- Clear side wall of a machine guard. It keeps hands out, lets the operator see in, and lets sleeves enter through one opening.
- Datum: the guard side's middle, at table level.
- Frame: aluminium profile, 40 wide, 800 deep and 640 high outside. Its upright posts have their slots at y = ±380, where M5 slot nuts can sit at any height.
- An inlet block passes through the wall, from y = -333 to -271 and z = 73 to 97. It must not touch.
- The pane may stand out 5 mm from the frame at most.
- Indoors, 10 to 35 °C; nothing is thrown at it.
- 30 a year.

It has to be seen through and is needed thirty times a year, so it is a flat sheet of cast acrylic, laser-cut in one pass with its holes and opening. At 4 mm it stays inside the 5 mm allowed. It covers the whole frame, 800 x 640, and so rests on profile along all four edges.

Six M5 screws hold it, three on each post, at 110, 320 and 530 up. Acrylic grows about 0.05 mm per metre and degree more than aluminium. Over the 760 between the posts, 25 degrees make 0.9 mm, or 0.45 at each side. The holes are therefore 6.5, which leaves 0.75 all round.

The opening is 68 x 29, with 3 mm of air beside and below the inlet block and 2 above. Its corners have a 4 mm radius, because a sharp inner corner is where acrylic starts to crack.

The part in build123d (millimetres):

```python
"""Inlet pane."""

from build123d import *

SLEEVE_H = 20
TRACK_Z = 74
BAR = 40
GUARD_Y = 400
GUARD_H = 640
POST_Y = GUARD_Y - BAR / 2
PANE_T = 4
PANE_SCREWS = [(y, z) for y in (-POST_Y, POST_Y) for z in (110, 320, 530)]
BELT_T = 1
SIDE_Z = (44, TRACK_Z - BELT_T)
INLET_FLOOR = 3
INLET_GAP = SLEEVE_H + 1
INLET = (-600, -505, -333, -271, SIDE_Z[1] + INLET_FLOOR + INLET_GAP)
WAYS = {"+X": (1, 0, 0), "-X": (-1, 0, 0), "+Y": (0, 1, 0), "-Y": (0, -1, 0), "+Z": (0, 0, 1), "-Z": (0, 0, -1)}
THROUGH = 2000
DOWN = (Align.CENTER, Align.CENTER, Align.MAX)
CUT = Mode.SUBTRACT


def spots(way, level, points):
    axis = "XYZ".index(way[1])
    return [Plane((*p[:axis], level, *p[axis:]), x_dir=(0, 1, 0) if axis == 0 else (1, 0, 0), z_dir=WAYS[way]).location for p in points]


def block(x0, x1, y0, y1, z0, z1, mode=Mode.ADD):
    with Locations((x0, y0, z0)):
        Box(x1 - x0, y1 - y0, z1 - z0, align=Align.MIN, mode=mode)


def drill(way, level, points, d, depth=THROUGH):
    with Locations(*spots(way, level, points)):
        Cylinder(d / 2, depth, align=DOWN, mode=CUT)


def window(way, level, points, size, radius, depth=THROUGH):
    with BuildSketch(*[Plane(spot) for spot in spots(way, level, points)]) as outline:
        RectangleRounded(*size, radius)
    extrude(outline.sketch, amount=-depth, mode=CUT)


def side_pane(y0, y1, z0, z1):
    block(-PANE_T / 2, PANE_T / 2, -GUARD_Y, GUARD_Y, 0, GUARD_H)
    drill("+X", PANE_T, PANE_SCREWS, 6.5)
    window("+X", PANE_T, [((y0 + y1) / 2, (z0 + z1) / 2)], (y1 - y0, z1 - z0), 4)


with BuildPart() as pane:
    side_pane(INLET[2] - 3, INLET[3] + 3, SIDE_Z[1] - 3, INLET[4] + 2)

result = pane.part
```
